Between the front axle and the body of a camera crawler lies a free roll joint. This part is the axle's half of it: it must limit the twist to 20° each way and hold 8 N·m at the limit.

Heights are from the axle cover's face, radii from the roll axis:
- Axle cover: 14.8 mm centre hole and four 3.4 mm holes on a 24 mm circle at 45°. Behind it, 5 mm down, a spindle flange 4.5 thick has M3 threads in line with them.
- The spindle's 14.5 mm collar stands up to height 3.0.
- The body's half faces this part at height 7.3. From it hang a 29 mm spigot down to 4.1, a 23 mm bearing flange down to 3.0, and two lugs down to 3.3. The lugs span radii 18.5 to 22.5 and 20° above and below the horizontal, left and right. Outside them two ears, 11.5 mm high and 26 to 34 mm left and right of the axis, hang down to 0.6.
- A driver must reach screws with 4.2 mm heads at (±14.5, ±22.5).

Yearly need: 100.

Two lugs that must travel 20° each way call for two curved slots, each reaching 40° above and below the horizontal. At a mean radius of 20.5 mm, 8 N·m gives 195 N a lug. It bears on 4 x 3.4 mm, about 14 MPa, which solid PETG carries. So I print the disc with full infill, recess upward, and no separate metal stop.

The disc is 50 mm across and 6.7 thick, which leaves a seam of 0.6 mm to the body's half and 1 mm between its rim and the ears. The slots are 4 deep, with 0.4 mm of radial play on each side.

A 32 mm recess clears the spigot and bearing flange. Its floor is 2.5 mm: enough for countersunk M3 heads, and 0.5 mm short of the bearing. M3 x 12 screws then pass floor and cover and fill the flange's thread exactly.

Four scallops of 3.5 mm radius, with blended edges, let the driver past to the cover screws.

CAD program (build123d, mm):

```python
"""Neck. The roll axis is y, with the crawler's front toward -y. The axle cover's face lies at y = -59, and heights run from it toward +y."""

import math
from build123d import *

AXLE_Y = 82  # half the wheelbase
ROLL = 20  # twist of the front axle to each side
COVER, HEIGHT = 5, 50
SLIP = 0.3
SCREW_IN = 2.5  # cover screws from the edge
SCREW_Z = HEIGHT / 2 - SCREW_IN
MOUTH = -18
MID_SCREW_X, FRONT_SCREW_X, REAR_SCREW_X = 14.5, 45, 49.5
MID_SCREWS, FRONT_SCREWS, REAR_SCREWS = ([(sx * x, sz * SCREW_Z) for sx in (-1, 1) for sz in (-1, 1)] for x in (MID_SCREW_X, FRONT_SCREW_X, REAR_SCREW_X))
BODY_REAR = AXLE_Y + MOUTH - COVER
NECK_R, NECK_SEAM, NECK_GAP, SCALLOP_R, SCALLOP_BLEND = 25, -52, 0.6, 3.5, 2
RECESS_D = 32
NECK_FLOOR = 2.5
STOP_R0, STOP_R1, STOP_HALF, STOP_H = 18.5, 22.5, 20, 4  # two lugs in curved slots
FLANGE_PCD = 24
COLLAR_D = 14.5


def at_y(y):
    """The plane at y, with x and z as its axes. It extrudes toward the front."""
    return Plane.XZ.offset(-y)


def discs(plane, points, d):
    with BuildSketch(plane) as sketch:
        with Locations(*points):
            Circle(d / 2)
    return sketch.sketch


def sectors(plane, r0, r1, half):
    """Two pieces of a ring, left and right, each half degrees above and below the level."""
    with BuildSketch(plane) as sketch:
        Circle(r1)
        Circle(r0, mode=Mode.SUBTRACT)
        reach = 2 * r1 * math.tan(math.radians(half))
        for s in (-1, 1):
            Polygon((0, 0), (s * 2 * r1, s * reach), (0, s * 4 * r1), (-s * 2 * r1, s * reach), align=None, mode=Mode.SUBTRACT)
    return sketch.sketch


def turned(points):
    """A round piece about z from its half section."""
    with BuildPart() as part:
        with BuildSketch(Plane.XZ):
            Polygon(*points, align=None)
        revolve(axis=Axis.Z)
    return part.part


def countersunk(d, depth):
    """The hole for an ISO 10642 screw, from z = 0 down."""
    mouth, r = 1.12 * d + 0.09, d / 2 + 0.2
    return turned([(0, 0), (mouth, 0), (r, r - mouth), (r, -depth), (0, -depth)])


FLANGE_SCREWS = [(FLANGE_PCD / 2 * math.cos(math.radians(a)), FLANGE_PCD / 2 * math.sin(math.radians(a))) for a in (45, 135, 225, 315)]


def neck_outline(plane):
    """The neck's disc, scalloped where a driver passes to the cover screws."""
    with BuildSketch(plane) as sketch:
        Circle(NECK_R)
        with Locations(*MID_SCREWS):
            Circle(SCALLOP_R, mode=Mode.SUBTRACT)
        fillet([v for v in sketch.vertices() if abs(v.Y) > NECK_R / 2], SCALLOP_BLEND)
    return sketch.sketch


seam, floor = NECK_SEAM - NECK_GAP / 2, NECK_FLOOR - BODY_REAR
with BuildPart() as neck:
    extrude(neck_outline(at_y(seam)), amount=seam + BODY_REAR)
    extrude(discs(at_y(seam), [(0, 0)], RECESS_D), amount=seam - floor, mode=Mode.SUBTRACT)
    extrude(discs(at_y(floor), [(0, 0)], COLLAR_D + SLIP), amount=NECK_FLOOR, mode=Mode.SUBTRACT)
    extrude(sectors(at_y(seam), STOP_R0 - 0.4, STOP_R1 + 0.4, STOP_HALF + ROLL), amount=STOP_H, mode=Mode.SUBTRACT)
    with Locations(*[Location((x, floor, z), (-90, 0, 0)) for x, z in FLANGE_SCREWS]):
        add(countersunk(3, NECK_FLOOR), mode=Mode.SUBTRACT)

result = neck.part
```
